Four lead-acid blocks stand in a drawer, two by two. Each pair must be held down while the vehicle brakes and the drawer is pulled out.

Heights are from the tray's floor:
- Two blocks side by side, 330.5 wide together and 164 high, 11.5 kg each. The height may vary by 2.
- Tray sides: outer faces 346 apart, with an M5 nut fixed in each, 36 high.
- Guide strips run 1 outside the tray's sides and end 20 high. Nothing on the sides may come down to them.
- Cable troughs pass over the drawer 185 high.
- Bare battery posts are near, some 70 from the holder's middle, so the part must not short them if dropped during a change.
- Must come off with one common key. 300 a year.

Shorting a block is the real danger here, and a powder coat doesn't rule it out: it is only some 0.08 mm thick, thinner still on cut edges, and chips when the strap falls on a post. So all edges, those of the slots too, are rounded to 0.5 mm on the flat blank, and the bent strap is dipped hot in polyamide powder, which leaves a tough coat 0.2 to 0.3 mm thick. It hangs in the dip by a slot, so that the hook's bare mark lies inside the slot, out of a post's reach. A strap whose coat is cut through to the steel must be replaced.

The coat can't be thicker, as the screw heads must pass through the drawer's opening. That clears the tray by 6 mm on each side, and by 5 mm when the tray runs against a guide strip. Sheet, two layers of coat and a 2.75 mm button head take up to 4.85 mm; with 0.4 mm of coat they would take 5.05 mm.

The form is a U that goes over both blocks and down outside the tray's sides. It is cut from 1.5 mm DC01 sheet, 30 mm wide, and bent twice. It is 347 mm wide inside before coating, so it still slips over the tray with its coat on, and the screws draw the legs against the tray. With its coat, the back adds only 2.1 mm above the blocks, far below the troughs.

Blocks differ in height, so the screw holes are upright slots, 11 × 6.5 mm before coating and at least 10.4 × 5.9 mm after. As the coat under the back lifts them by up to 0.3 mm, they allow 2.4 mm up and 3 mm down, where the blocks need 2: the strap is pressed onto the blocks first, then its two M5 screws are tightened.

The legs run 12 mm past the screws and end 24 mm above the floor. That leaves 4 mm over the guide strips, and still 2 mm with the lowest blocks.

CAD program (FreeCAD, mm):

```python
"""Battery strap."""

import FreeCAD as App
import Part
from FreeCAD import Vector

SKIN = 2
BAY_Z = 108
BATTERY_H = 164
TRAY_Z = BAY_Z + 2
TRAY_HALF = 173
BATTERY_Z = TRAY_Z + SKIN
STRAP_SCREW_Z = 148
STRAP_W = 30
STRAP_T = 1.5
COAT_ROOM = 0.5  # on each side, for 0.2 to 0.3 of dipped polyamide
EDGE_R = 0.5  # so that the coat doesn't run thin on the edges
CLEAR = {3: 3.4, 4: 4.5, 5: 5.5, 6: 6.6, 8: 9, 10: 11}


def block(width, depth, bottom, top, r):
    """A box centred on the Z axis, with its two lower edges along Y rounded."""
    box = Part.makeBox(width, depth, top - bottom, Vector(-width / 2, -depth / 2, bottom))
    lower = [e for e in box.Edges if abs(e.CenterOfMass.y) < 0.01 and abs(e.CenterOfMass.z - bottom) < 0.01]
    return box.makeFillet(r, lower)


def channel(outer, depth, height, t, r):
    """A bent U that stands on its web: outside width, depth and height, thickness, inside radius."""
    return block(outer, depth, 0, height, r + t).cut(block(outer - 2 * t, depth, t, height, r))


def slot(length, width, z, reach):
    """An upright slot cutter along X, centred at height z: overall length and width, reach each way."""
    r, s = width / 2, (length - width) / 2
    a, b = Vector(-reach, -r, z - s), Vector(-reach, r, z - s)
    c, d = Vector(-reach, r, z + s), Vector(-reach, -r, z + s)
    outline = Part.Wire([
        Part.Arc(a, Vector(-reach, 0, z - s - r), b).toShape(),
        Part.LineSegment(b, c).toShape(),
        Part.Arc(c, Vector(-reach, 0, z + s + r), d).toShape(),
        Part.LineSegment(d, a).toShape(),
    ])
    return Part.Face(outline).extrude(Vector(2 * reach, 0, 0))


def make_battery_strap():
    """Drawn on its back; the slots let it be pressed down on the blocks before its screws are tightened."""
    outer, screw = 2 * (TRAY_HALF + COAT_ROOM + STRAP_T), BATTERY_Z + BATTERY_H + STRAP_T - STRAP_SCREW_Z
    strap = channel(outer, STRAP_W, screw + 12, STRAP_T, STRAP_T)
    edges = [e for e in strap.Edges if abs(e.CenterOfMass.y) > 1 or e.CenterOfMass.z > screw]
    strap = strap.makeFillet(EDGE_R, edges)  # all but the bend lines
    strap = strap.cut(slot(10 + 2 * COAT_ROOM, CLEAR[5] + 2 * COAT_ROOM, screw, outer))
    slots = [e for e in strap.Edges if abs(e.CenterOfMass.z - screw) < 6]
    return strap.makeFillet(EDGE_R, [e for e in slots if e.Length > 2 * STRAP_T])  # the rims, not the lines through the sheet


result = make_battery_strap()
Part.show(result)
```
